A toy drone's camera and video transmitter sit in this housing, which the pilot tilts by hand between two sprung ears. Origin on the tilt axis: x across, y up, z forward.

- Ears: inner faces at x = ±9.3, outer at ±10.9, eyes 2.7 diameter, about 4 N/mm each. Ridges on the inner faces, 0.7 proud and 0.8 wide with 70° tips, lie 2.5 to 3.3 ahead of and behind the axis. A ramp in the top of each inner face, 0.5 deep and 1.8 high, leads the pins in from above, with the housing tilted 20° up.
- The view must hold at 0, 10, 20 and 30° up against 12 N mm from a button press.
- Stops under the housing: flat faces 7.49 from the axis.
- Sensor board: 14.4 × 12.5 × 0.8, rear face at z = -1.9, fitted from behind. It must stay put when the lens is knocked.
- Lens: 10.3 diameter, ahead of z = 6.5.
- Transmitter board: 14.4 wide, z = -3.9 to -4.7, y = -6.2 to 9.9, so it stands above the sensor board.
- 100,000 a year.

The tilt has to click and hold, so the pins and teeth need a stiff plastic that moulds accurately. I use ABS, injection moulded as a box 16.8 × 14.9 × 9.5 mm with 1 mm walls, cored from the back where the boards go in.

Pins of 2.5 mm run in the ears' eyes; a bevel under each end spreads the ears at assembly. Beside each pin, two sectors of face teeth carry a notch for each 10°. They hold each ear spread by 0.25 mm, and a crest adds 0.25 mm. That makes about 35 N mm a click, three times the button's push.

The sensor board seats on four corner ribs, and four hooks grip 0.35 mm behind it when the lens is hit. Two slides form pins, teeth and the hooks' windows; the ears hide those windows. The top wall stops short to let the transmitter board stand out above. A 12 mm opening lets the lens through from behind with 0.85 mm to spare all round.

The part in build123d (millimetres):

```python
"""Camera housing."""

import functools
import math
from build123d import *

DRAFT = 0.6
LEAN = math.tan(math.radians(DRAFT))
INNER_R = 0.3
BOARD_T = 0.8
EAR_IN = 9.3
EAR_RAMP = 0.5
TILT = 20
TILT_MAX = 30
PIN_D, PIN_ROOT_D, PIN_END = 2.5, 3, 11.2
FORK_PRELOAD = 0.25
DETENT_STEP = 10
DETENT_ANGLE = 70
DETENT_FROM = 2.5
DETENT_TO = 3.3
DETENT_DEPTH = 0.25
PAWL_H = 0.7
CASE_W, CASE_H, CASE_FRONT, CASE_BACK, CASE_WALL, CASE_EDGE = 16.8, 14.9, 4.8, -4.7, 1, 0.6
CASE_WINDOW_D, CASE_TOP_END, CASE_STEP_Y, CASE_STEP = 12, -1.5, 3, 0.4
SEAM_W, SEAM_H = 0.25, 0.06
SENSOR_W = 14.4
SENSOR_Z = -1.9
SEAT_RIB = 1.8
HOOK_FROM, HOOK_TO, HOOK_GRIP, HOOK_L, HOOK_PLAY, HOOK_WINDOW = 1.8, 2.9, 0.35, 1.6, 0.05, 1


def rib(x0, x1, y0, y1, base, tip):
    """A block that has its full size at the height base and is drafted toward the height tip."""
    with BuildPart() as block:
        with BuildSketch(Plane.XY.offset(base)), Locations(((x0 + x1) / 2, (y0 + y1) / 2)):
            Rectangle(x1 - x0, y1 - y0)
        with BuildSketch(Plane.XY.offset(tip)), Locations(((x0 + x1) / 2, (y0 + y1) / 2)):
            Rectangle(x1 - x0 - 2 * LEAN * abs(tip - base), y1 - y0 - 2 * LEAN * abs(tip - base))
        loft()
    return block.part


def turned(points):
    """A solid of revolution about z through (radius, z) points."""
    with BuildPart() as solid:
        with BuildSketch(Plane.XZ):
            Polygon(*points, align=None)
        revolve(axis=Axis.Z)
    return solid.part


def plate(outline, y0, y1):
    """An (x, z) outline, extruded from y0 to y1."""
    with BuildPart() as solid:
        with BuildSketch(Plane.XZ.offset(-y0)):
            Polygon(*outline, align=None)
        extrude(amount=y1 - y0, dir=(0, 1, 0))
    return solid.part


def case_pin():
    """The tilt pin on the housing's +x side; a bevel under its end rides down the ear's ramp and spreads the fork."""
    root, shoulder, r = CASE_W / 2 - 0.4, EAR_IN - 0.15, PIN_D / 2
    with BuildPart() as pin:
        add(Rot(Y=90) * turned([(0, root), (PIN_ROOT_D / 2, root), (PIN_ROOT_D / 2, shoulder), (r, shoulder), (r, PIN_END - 0.25), (r - 0.25, PIN_END), (0, PIN_END)]))
        split(bisect_by=Plane(Rot(X=TILT) * Plane((EAR_IN + EAR_RAMP - 0.1, -r, 0), z_dir=(1, -1, 0)).location), keep=Keep.BOTTOM)
    return pin.part


def detent_teeth():
    """A sector of face teeth beside the pin, with a notch for each step of tilt. It holds the ear spread by FORK_PRELOAD.
    The ears give 4 N a millimetre, so a click takes about 35 N mm, three times what a press on the channel button gives."""
    root, half = EAR_IN - PAWL_H + FORK_PRELOAD, math.tan(math.radians(DETENT_ANGLE / 2))
    with BuildPart() as notch:
        with BuildSketch(Plane.XY.offset(DETENT_FROM - 0.3)):
            Polygon((root, 0), (root + 1, -half), (root + 1, half), align=None)
        extrude(amount=DETENT_TO - DETENT_FROM + 0.6)
    with BuildPart() as sector:
        with BuildSketch(Plane.XZ.rotated((-DETENT_STEP, 0, 0))):
            Polygon((CASE_W / 2 - 0.4, DETENT_FROM), (root + DETENT_DEPTH, DETENT_FROM), (root + DETENT_DEPTH, DETENT_TO), (CASE_W / 2 - 0.4, DETENT_TO), align=None)
        revolve(axis=Axis.X, revolution_arc=TILT_MAX + 2 * DETENT_STEP)
        for tilt in range(0, TILT_MAX + 1, DETENT_STEP):
            add(Rot(X=tilt) * notch.part, mode=Mode.SUBTRACT)
    return sector.part


def at_hooks(outline):
    """An (x, z) outline at each of the four hooks that hold the sensor board."""
    return [Rot(Z=turn) * plate(outline, y0, y0 + HOOK_TO - HOOK_FROM) for turn in (0, 180) for y0 in (HOOK_FROM, -HOOK_TO)]


def hook_windows():
    """The slides' pins, which form the hooks' catching faces; the ears hide their holes."""
    tip, catch = SENSOR_W / 2 - HOOK_GRIP, SENSOR_Z - HOOK_PLAY
    return at_hooks([(tip, catch), (CASE_W / 2 + 0.1, catch), (CASE_W / 2 + 0.1, catch + HOOK_WINDOW), (tip, catch + HOOK_WINDOW)])


def case_room():
    """The housing's inside, with four corner ribs on which the sensor board seats, and four hooks behind it that take a knock on the lens."""
    x, y, tip, catch = CASE_W / 2 - CASE_WALL, CASE_H / 2 - CASE_WALL, SENSOR_W / 2 - HOOK_GRIP, SENSOR_Z - HOOK_PLAY
    with BuildPart() as room:
        add(rib(-x, x, -y, y, CASE_BACK, CASE_FRONT - CASE_WALL))
        fillet(room.edges().sort_by(Axis.Z)[4:], INNER_R)
        for sx in (-1, 1):
            for sy in (-1, 1):
                add(Pos(sx * (x - SEAT_RIB / 2 + 0.25), sy * (y - 1.6)) * rib(-SEAT_RIB / 2 - 0.25, SEAT_RIB / 2 + 0.25, -0.6, 0.6, CASE_FRONT, SENSOR_Z + BOARD_T), mode=Mode.SUBTRACT)
        add(at_hooks([(x, catch - HOOK_L), (x, CASE_FRONT), (tip - 0.07, CASE_FRONT), (tip, catch + HOOK_WINDOW), (tip, catch - 0.2)]), mode=Mode.SUBTRACT)
    return room.part


def case_reliefs():
    """The top wall stops short for the transmitter's tab and button, and the rest of the rim is set back under its upper corners."""
    x = CASE_W / 2 - CASE_WALL
    return [rib(-x, x, CASE_H / 2 - CASE_WALL - 0.5, CASE_H / 2 + 0.5, CASE_BACK, CASE_TOP_END),
            plate([(-CASE_W, CASE_BACK), (CASE_W, CASE_BACK), (CASE_W, CASE_BACK + CASE_STEP), (-CASE_W, CASE_BACK + CASE_STEP)], -CASE_H, CASE_STEP_Y)]


@functools.cache
def make_camera_housing():
    swell = LEAN * -CASE_BACK
    with BuildPart() as housing:
        add(rib(-CASE_W / 2 - swell, CASE_W / 2 + swell, -CASE_H / 2 - swell, CASE_H / 2 + swell, CASE_BACK, CASE_FRONT))
        fillet(housing.edges().sort_by(Axis.Z)[4:], CASE_EDGE)
        with BuildSketch(Plane.YZ) as seam:
            Polygon((0, CASE_BACK), (CASE_H / 2 + swell + SEAM_H, CASE_BACK), (CASE_H / 2 - swell + SEAM_H, CASE_FRONT + SEAM_H), (0, CASE_FRONT + SEAM_H), align=None)
            fillet(seam.vertices().sort_by(Axis((0, 0, 0), (1, 1, 0)))[-1], CASE_EDGE + SEAM_H)
        extrude(amount=SEAM_W / 2, both=True)
        trunnion = [case_pin(), detent_teeth(), Rot(X=180) * detent_teeth()]
        add([*trunnion, *(shape.mirror(Plane.YZ) for shape in trunnion)])
        add(case_room(), mode=Mode.SUBTRACT)
        add(hook_windows(), mode=Mode.SUBTRACT)
        add(case_reliefs(), mode=Mode.SUBTRACT)
        with BuildSketch(Plane.XY.offset(CASE_FRONT - CASE_WALL)):
            Circle(CASE_WINDOW_D / 2)
        extrude(amount=CASE_WALL + SEAM_H, mode=Mode.SUBTRACT)
    return housing.part


result = make_camera_housing()
```
